The first gear of a servo's reducer sits on the motor's shaft.
- Shaft: 1 mm, with a straight knurl 1.04 mm across at its end.
- Torque 5.5 mN·m at stall, speed 16,000 rpm, both directions.
- It drives a moulded gear of 51 teeth: module 0.3, 20° pressure angle, profile shift −0.15, at 9.1 mm centres. The reduction is 5.67:1.
- From the motor's front face, that gear's teeth lie between 1.15 and 2.15 mm. The motor's boss ends at 0.7 mm and a roof begins at 2.7 mm.
- Motor and pinion are inserted together through a 4.2 mm hole.
- 20,000 a year; greased.

A reduction of 5.67 from 51 teeth means 9 teeth. So few would be undercut at standard proportions, so the profile is shifted out by 0.4 module. The tips then measure 3.5 mm and pass the 4.2 mm hole.

The bore is 1.0 mm on a 1.04 mm knurl. That stretches the bore by up to 4%, with only 0.6 mm of wall under the roots. Glass-filled resin would split; brass yields and grips. The blank is turned and drilled from C360 rod, then hobbed while located on its bore, so the teeth run true to the shaft.

The length is 1.5 mm against the mating gear's 1 mm face, so that the press depth may vary by 0.2 mm either way. A 0.1 mm lead-in at one end of the bore starts it on the shaft.

The model, in build123d:

```python
"""Motor pinion. Z = 0 is its end toward the motor, where the bore has its lead-in; it sits 0.9 mm from the motor's front face."""

import math
from collections import namedtuple
from build123d import *

DRAFT = 0.6
LEAD_IN = 0.3
PLAY = 0.1
Teeth = namedtuple("Teeth", "count shift addendum")
Mesh = namedtuple("Mesh", "module pressure_angle centres pinion wheel")
MESH_1 = Mesh(0.3, 20, 9.1, Teeth(9, 0.4, 0.95), Teeth(51, -0.15, 1.05))
DEDENDUM = 1.2
BACKLASH = 0.05
PINION_L = 1.5
PINION_BORE = 1


def pegs(places, d, z0, z1, draft=DRAFT, lead_in=0.0, tip=0.0):
    """Round posts or cored holes, d across at z0 and narrowing toward z1; lead_in flares the start, tip chamfers the end."""
    way = math.copysign(1, z1 - z0)
    r0, r1 = d / 2, d / 2 - abs(z1 - z0) * math.tan(math.radians(draft))
    start = [(r0 + lead_in, z0), (r0, z0 + way * lead_in)] if lead_in else [(r0, z0)]
    end = [(r1, z1 - way * tip), (r1 - tip, z1)] if tip else [(r1, z1)]
    peg = Solid.revolve(section([(0, z0), *start, *end, (0, z1)]), 360, Axis.Z)
    return [peg.translate((x, y, 0)) for x, y in places]


def seat(x, d, z0, z1, lead_in=LEAD_IN):
    """The core of a parallel seat or bore, open at z0."""
    return pegs([(x, 0)], d, z0, z1, draft=0, lead_in=lead_in)


def section(points):
    """A face in the XZ plane through (radius, z) points."""
    return Face(Wire.make_polygon([(r, 0, z) for r, z in points]))


def polar(r, angle):
    return r * math.cos(angle), r * math.sin(angle)


def tip_diameter(mesh, teeth):
    return mesh.module * (teeth.count + 2 * (teeth.addendum + teeth.shift))


def involute_gear(mesh, teeth, z):
    """The plan of a spur gear with a tooth on +X. Each root is one arc, tangent to both flanks."""
    pressure, step = math.radians(mesh.pressure_angle), 2 * math.pi / teeth.count
    pitch = mesh.module * teeth.count / 2
    base, root = pitch * math.cos(pressure), pitch - mesh.module * (DEDENDUM - teeth.shift)
    at_base = (math.pi / 2 + 2 * teeth.shift * math.tan(pressure) - BACKLASH) / teeth.count + math.tan(pressure) - pressure

    def root_radius(roll):
        """The bottom of the arc that meets the flanks at this roll angle."""
        turn = step / 2 - at_base + roll
        return base * (1 / math.cos(turn) - math.tan(turn) + roll)

    foot, tip = 0.0, math.tan(math.acos(2 * base / tip_diameter(mesh, teeth)))
    while root_radius(foot) < root:
        foot += 0.001
    points = 5 if teeth.count < 50 else 3  # the tighter involutes take two arcs
    rolls = [foot + (tip - foot) * n / (points - 1) for n in range(points)]
    flank = [(base * math.hypot(1, roll), at_base - roll + math.atan(roll)) for roll in rolls]
    (foot_r, foot_half), (tip_r, tip_half) = flank[0], flank[-1]
    with BuildSketch(Plane.XY.offset(z)) as plan:
        with BuildLine():
            for k in range(teeth.count):
                for side in (-1, 1):
                    for n in range(0, points - 1, 2):
                        ThreePointArc(*[polar(r, k * step + side * half) for r, half in flank[n:n + 3]])
                Line(polar(tip_r, k * step - tip_half), polar(tip_r, k * step + tip_half))
                ThreePointArc(polar(foot_r, k * step + foot_half), polar(root_radius(foot), (k + 0.5) * step), polar(foot_r, (k + 1) * step - foot_half))
        make_face()
    return plan.sketch


with BuildPart() as pinion:
    extrude(involute_gear(MESH_1, MESH_1.pinion, 0), amount=PINION_L, dir=(0, 0, 1))
    add(seat(0, PINION_BORE, 0, PINION_L, PLAY), mode=Mode.SUBTRACT)

result = pinion.part
```
